- Terminal box on a servo motor, joining the winding's leads to a power socket that faces the rear. It has a removable lid, whose split you choose.
- Datum: middle of the foot; x rearward, z up.
- Motor: flat panel 69 wide, M4 threads at (±24, ±24), lead opening 26 long and 34 wide centred at x = 16.
- Socket: M36 x 1.5 tail 7.5 long, shoulder 53 across.
- Three 5.4 mm leads need bends of 17 mm radius. An earth lug, 10 wide and reaching 18 from its hole, has its own M5 screw.
- Contacts are connected after the box is screwed down, with hand tools.
- 600 V, IP65; height up to 95.
- 3,000 a year.

Hand access decides the shape. A box this high with a flat lid would be a 66 mm well, and a lower flat split would cut the socket's sealing face. I split it at 39°, rising from about 10 mm at the front to the top at the rear. The opening faces the fitter, and the socket's seat stays in one piece.

The socket's axis is 42.5 mm up, which leaves the leads their bends above the floor. Its tail ends 3.5 mm behind the heads of the rear foot screws, so a straight key reaches all four.

A380 is die-cast with side walls of about 4 to 6 mm and one slide for the socket. Pockets beside the socket keep the thick corners from shrinking. The foot is milled flat, with a square O-ring groove outside the screws, so their holes need no seals. The earth screw has a boss milled parallel to the slope with a 20 mm cutter, which leaves a flat about 9 mm wide and 13 mm long, facing the opening.

The model, in build123d:

```python
"""Power box."""

import functools
import math
from build123d import *

STOCK = 0.5
DRAFT_DEEP = 2
DRAFT_IN = 3
LEAD_IN, CAST_R = 0.5, 0.8
PITCH = {3: 0.5, 4: 0.7, 5: 0.8, 6: 1, 8: 1.25, 10: 1.5, 12: 1.75}
CORE_DRILL = {3: 2.5, 4: 3.3, 5: 4.2, 6: 5, 8: 6.8, 10: 8.5, 12: 10.2}
CLEAR = {3: 3.4, 4: 4.5, 5: 5.5, 6: 6.6, 8: 9}
GLAND_DEPTH = 1.6
GLAND_WIDTH = 2.65
WINDOW_L, WINDOW_W, WINDOW_R, WINDOW_SHIFT = 26, 34, 6.5, 16  # for the leads, behind the box's middle
BOX = 70
BOX_H = 71
BOX_DRAFT = 0.6
BOX_WALL, BOX_FLOOR, BOX_ROOM_DRAFT = 4.2, 4.5, 1.3
BOX_ROOM = BOX - 2 * BOX_WALL
FOOT_RING, FOOT_RING_R = 64.4, 6  # the middle of the O-ring's groove
WINDOW_DRAFT = 5
BROW_WALL, BROW_ROOF, BROW_CORE_Y, BROW_CORE_Z, BROW_CORE_L = 2.6, 5.5, 20, 52, 10  # pockets that keep the brow's corners thin
SPLIT_ANGLE, SPLIT_Z, SPLIT_END = 39, 38.6, 47.5
BROW_END, BROW_FOOT, BROW_CHIN = 46, 29.5, 43.5
BOX_SCREW_PITCH = 48
BOX_THREAD = 4
LID_SCREW_S, LID_SCREW_Y, LID_SCREW_DEPTH = 2.5, 31.3, 8
LID_BOSS_L, LID_BOSS_W, LID_BOSS_X = 15.5, 9, 3.8  # wide enough for the gasket to pass inside the screw
EARTH_S, EARTH_N, EARTH_THREAD, EARTH_DEPTH, EARTH_SPOT_D = -26, -9, 5, 9.5, 20  # on the slope
SOCKET_Z = 42.5
SOCKET_D = 53
SOCKET_SEAT = 38.5
SOCKET_THREAD = 36
SOCKET_BORE_L = 9
SPLIT = Plane((0, 0, SPLIT_Z), x_dir=(math.cos(math.radians(SPLIT_ANGLE)), 0, math.sin(math.radians(SPLIT_ANGLE))), z_dir=(-math.sin(math.radians(SPLIT_ANGLE)), 0, math.cos(math.radians(SPLIT_ANGLE))))
ON_BASE = (Align.CENTER, Align.CENTER, Align.MIN)


def tan(degrees):
    return math.tan(math.radians(degrees))


def square_of(pitch):
    return [(u * pitch / 2, v * pitch / 2) for u, v in ((1, 1), (-1, 1), (-1, -1), (1, -1))]


LID_SCREWS = [(LID_SCREW_S, side * LID_SCREW_Y) for side in (-1, 1)]


def outline(corners, plane=Plane.XZ):
    """A closed sketch through corners (a, b), or (a, b, radius) where the corner is rounded."""
    with BuildSketch() as sketch:
        with BuildLine():
            Polyline(*[c[:2] for c in corners], close=True)
        make_face()
        for radius in sorted({c[2] for c in corners if len(c) > 2}):
            spots = [Vector(c[:2]) for c in corners if c[2:] == (radius,)]
            fillet([v for v in sketch.vertices() if any((Vector(v) - s).length < 1e-5 for s in spots)], radius)
    face = sketch.face()
    return plane * (face if face.normal_at().Z > 0 else -face)


def rounded_rectangle(length, width, radius, x=0):
    return outline([(x + u * length / 2, v * width / 2, radius) for u, v in square_of(2)], Plane.XY)


def drill_depth(size, depth):
    return depth + 2.5 * PITCH[size]


def drilled(d, depth):
    """A blind hole with its drill point, down from z = 0."""
    with BuildPart() as hole:
        revolve(outline([(0, 0), (d / 2, 0), (d / 2, -depth), (0, -depth - d / 2 / tan(59))]), Axis.Z)
    return hole.part


@functools.cache
def tapped(size, depth):
    """A blind tapped hole, down from z = 0."""
    with BuildPart() as hole:
        add(drilled(CORE_DRILL[size], drill_depth(size, depth)))
        Cylinder(size / 2, depth, align=(Align.CENTER, Align.CENTER, Align.MAX))
    return hole.part


def boss(d, base, top, angle=DRAFT_DEEP):
    """A drafted round boss or core pin, d across at its top."""
    with BuildPart() as cone:
        revolve(outline([(0, base), (d / 2 + abs(top - base) * tan(angle), base), (d / 2, top), (0, top)]), Axis.Z)
    return cone.part


def sunk(face, start, end, angle=DRAFT_IN, floor=0):
    """A drafted pocket or pad that narrows from start to end, where its edge has the radius floor."""
    way = Plane((0, 0, start), z_dir=(0, 0, 1 if end > start else -1))
    with BuildPart() as body:
        extrude(Pos(0, 0, start) * face, amount=abs(end - start), dir=way.z_dir)
        draft([f for f in body.faces() if abs(f.normal_at().Z) < 0.5], way, angle)
        if floor:
            fillet(body.edges().group_by(Axis.Z)[-1 if end > start else 0], floor)
    return body.part


def above_split(lift, end=BOX):
    """All that lies more than lift above the slope, as far up the slope as end."""
    with BuildPart() as room:
        extrude(outline([(-BOX, -BOX), (end, -BOX), (end, BOX), (-BOX, BOX)], SPLIT.offset(lift)), amount=BOX)
    return room.part


def along_socket(x=0):
    return Location((x, 0, SOCKET_Z), (0, 90, 0))


def brow_pocket(side):
    """Seen along the socket, whose x points down."""
    top, low, outer = SOCKET_Z - BOX_H + BROW_ROOF, SOCKET_Z - BROW_CORE_Z, side - BROW_WALL
    with BuildSketch() as pocket:
        add(outline([(top, BROW_CORE_Y), (low, BROW_CORE_Y), (low, outer), (top, outer)], Plane.XY))
        Circle(SOCKET_D / 2 + BROW_WALL, mode=Mode.SUBTRACT)
        fillet(pocket.vertices(), 1.2)
    return pocket.face()


def box_room():
    return sunk(rounded_rectangle(BOX_ROOM + 2, BOX_ROOM, 2.6, 0.7), BOX_H, BOX_FLOOR, BOX_ROOM_DRAFT, CAST_R)


@functools.cache
def power_box_casting():
    half, lean = BOX / 2, BOX_H * tan(BOX_DRAFT)
    foot, crown = half + lean / 2, half - lean / 2
    chin = (BROW_END - half) * tan(DRAFT_DEEP)
    earth = SPLIT.from_local_coords((EARTH_S, 0, EARTH_N))

    def side(z):
        return foot - (z + STOCK) / (BOX_H + STOCK) * lean

    def brow(x, low, less):
        return outline([(-side(low) + less, low), (side(low) - less, low), (crown - less, BOX_H - less), (-crown + less, BOX_H - less)], Plane.YZ.offset(x))

    with BuildPart() as box:
        loft([outline([(-w, -w, 2), (half, -w), (half, w), (-w, w, 2)], Plane.XY.offset(z)) for w, z in ((foot, -STOCK), (crown, BOX_H))], ruled=True)
        add(box_room(), mode=Mode.SUBTRACT)
        with Locations([(LID_BOSS_X, way * (half - LID_BOSS_W / 2)) for way in (-1, 1)]):
            add(sunk(rounded_rectangle(LID_BOSS_L, LID_BOSS_W, 2.5), BOX_FLOOR - 1, BOX_H - 22, BOX_DRAFT))
        with Locations((earth.X + 3, 0)):
            add(sunk(rounded_rectangle(18, 9.6, 4), BOX_FLOOR - 1, earth.Z + 3.6, DRAFT_DEEP))
        with Locations(SPLIT.location * Pos(EARTH_S, 0, EARTH_N + STOCK)):
            Box(20, 20, 10, align=ON_BASE, mode=Mode.SUBTRACT)
        step, toe = half - 1, -BOX
        slope = lambda x: SPLIT_Z + x * tan(SPLIT_ANGLE) + STOCK / math.cos(math.radians(SPLIT_ANGLE))
        extrude(outline([(toe, slope(toe)), (step - 0.3, slope(step - 0.3)), (step, BOX_H), (step, 2 * BOX_H), (toe, 2 * BOX_H)]), amount=BOX, both=True, mode=Mode.SUBTRACT)
        loft([brow(half, BROW_FOOT, 0), brow(BROW_END, BROW_CHIN, chin)], ruled=True)
        with Locations(along_socket()):
            add(boss(SOCKET_D - 0.2, half - 1, SOCKET_SEAT + STOCK, DRAFT_DEEP))
            add(boss(SOCKET_D - 0.6, BROW_END, SOCKET_SEAT + STOCK, DRAFT_DEEP), mode=Mode.SUBTRACT)
            add(boss(SOCKET_THREAD - 3.5, SOCKET_SEAT + STOCK, BOX_ROOM / 2 - 1, DRAFT_DEEP), mode=Mode.SUBTRACT)
        pocket = along_socket(BROW_END) * sunk(brow_pocket(crown - chin), 0, -BROW_CORE_L, DRAFT_DEEP)
        add([pocket, pocket.mirror(Plane.XZ)], mode=Mode.SUBTRACT)
        add(sunk(rounded_rectangle(WINDOW_L, WINDOW_W, WINDOW_R, WINDOW_SHIFT), -STOCK, BOX_FLOOR, WINDOW_DRAFT), mode=Mode.SUBTRACT)
    return box.part


with BuildPart() as box:
    add(power_box_casting())
    Box(2 * BOX, 2 * BOX, 2, align=(Align.CENTER, Align.CENTER, Align.MAX), mode=Mode.SUBTRACT)
    with BuildSketch():
        RectangleRounded(FOOT_RING + GLAND_WIDTH, FOOT_RING + GLAND_WIDTH, FOOT_RING_R + GLAND_WIDTH / 2)
        RectangleRounded(FOOT_RING - GLAND_WIDTH, FOOT_RING - GLAND_WIDTH, FOOT_RING_R - GLAND_WIDTH / 2, mode=Mode.SUBTRACT)
    extrude(amount=GLAND_DEPTH, mode=Mode.SUBTRACT)
    add(above_split(0, SPLIT_END), mode=Mode.SUBTRACT)
    with Locations([(x, y, BOX_FLOOR) for x, y in square_of(BOX_SCREW_PITCH)]):
        Hole(CLEAR[BOX_THREAD] / 2, BOX_FLOOR)
    with Locations([SPLIT.location * Pos(s, y) for s, y in LID_SCREWS]):
        add(tapped(3, LID_SCREW_DEPTH), mode=Mode.SUBTRACT)
    with Locations(SPLIT.location * Pos(EARTH_S, 0, EARTH_N)):
        Cylinder(EARTH_SPOT_D / 2, 2, align=ON_BASE, mode=Mode.SUBTRACT)
        add(tapped(EARTH_THREAD, EARTH_DEPTH), mode=Mode.SUBTRACT)
    with Locations(along_socket(SOCKET_SEAT)):
        Cylinder(SOCKET_D / 2 + 0.3, BROW_END - SOCKET_SEAT + 1, align=ON_BASE, mode=Mode.SUBTRACT)
        CounterSinkHole(SOCKET_THREAD / 2, SOCKET_THREAD / 2 + LEAD_IN, SOCKET_BORE_L, 90)

result = box.part
```
